Two LC plugs sit side by side at 6.25 mm pitch, and the 3.0 mm cord behind each needs protection from sharp bends. Take the rear face of the plug's body as datum. Behind it come a 3.25 mm post, a crimped ring from 1.0 mm with a diameter of 3.95 mm to 5.8 mm, then shrink tubing 3.8 mm in diameter to 10.1 mm and 3.4 mm from 10.9 to 15.5 mm, and finally bare jacket. The protection is pushed on from the cord's side, holds without glue and ends within 30 mm of the datum. It works from −40 to +75 °C, and 400,000 are used a year.

The pitch decides the width. At 5.4 mm diameter two neighbours keep 0.85 mm between them, and the wall over the ring is still about 0.8 mm.

The part is moulded in TPE, which bends with the cord and stretches over the ring. It is 21.5 mm long: straight for 8.5 mm over most of the stiff metal, then tapering to 4.4 mm, so that it yields more towards the cord. The last 6 mm lie on bare jacket. The outside is plain, with no slots, so the mould needs no steel for them.

It holds by a 3.35 mm lip that drops into the gap between body and ring and catches the ring's front edge by 0.3 mm a side. The lip has a lead-in at its mouth and a ramp behind, so the boot can be stripped off its core pin. Further back, the bore follows the ring, the tubing and the jacket.

CAD program (FreeCAD, mm):

```python
"""LC boot. z runs along the plug's axis, from its nose toward the cord; the datum, the rear face of the plug's body, is at z = 20.5."""

import FreeCAD as App
import Part
from FreeCAD import Vector

CORD_D = 3.0
CRIMP_WALL = 0.35
CRIMP_CONE = 0.9
POST_D = 3.25
LC_RING = dict(post=POST_D, start=21.5, step=26.3, end=30.5)
SHRINK_WALL, SHRINK_TO = 0.2, 36
LC_BODY_TO = 20.5
LC_BOOT_D, LC_BOOT_END_D, LC_BOOT_BEND, LC_BOOT_TO = 5.4, 4.4, 29, 42


def spun(profile):
    """Revolves corners (diameter, z) about the plug's axis."""
    points = [Vector(d / 2, 0, z) for d, z in profile]
    face = Part.Face(Part.makePolygon(points + points[:1]))
    return face.revolve(Vector(0, 0, 0), Vector(0, 0, 1), 360)


def boot_mouth(mouth, post, start, step, end):
    """The front of a boot's bore: a lead-in, a lip that drops in front of the crimp sleeve and is ramped to strip off its core, and the seat on the sleeve."""
    seat = post + 2 * CRIMP_WALL - 0.1
    return [(post + 0.5, mouth), (post + 0.1, mouth + 0.3), (post + 0.1, start - 0.3), (seat, start - 0.05), (seat - 0.05, step)]


LC_BOOT_BORE = [*boot_mouth(LC_BODY_TO, **LC_RING), (POST_D + 2 * CRIMP_WALL - 0.2, LC_RING["end"] + CRIMP_CONE), (CORD_D + 2 * SHRINK_WALL - 0.1, SHRINK_TO),
                (CORD_D + 0.1, SHRINK_TO + 0.5), (CORD_D, LC_BOOT_TO)]

boot = spun([*LC_BOOT_BORE, (LC_BOOT_END_D, LC_BOOT_TO), (LC_BOOT_D, LC_BOOT_BEND), (LC_BOOT_D, LC_BODY_TO)])

result = boot
Part.show(result)
```
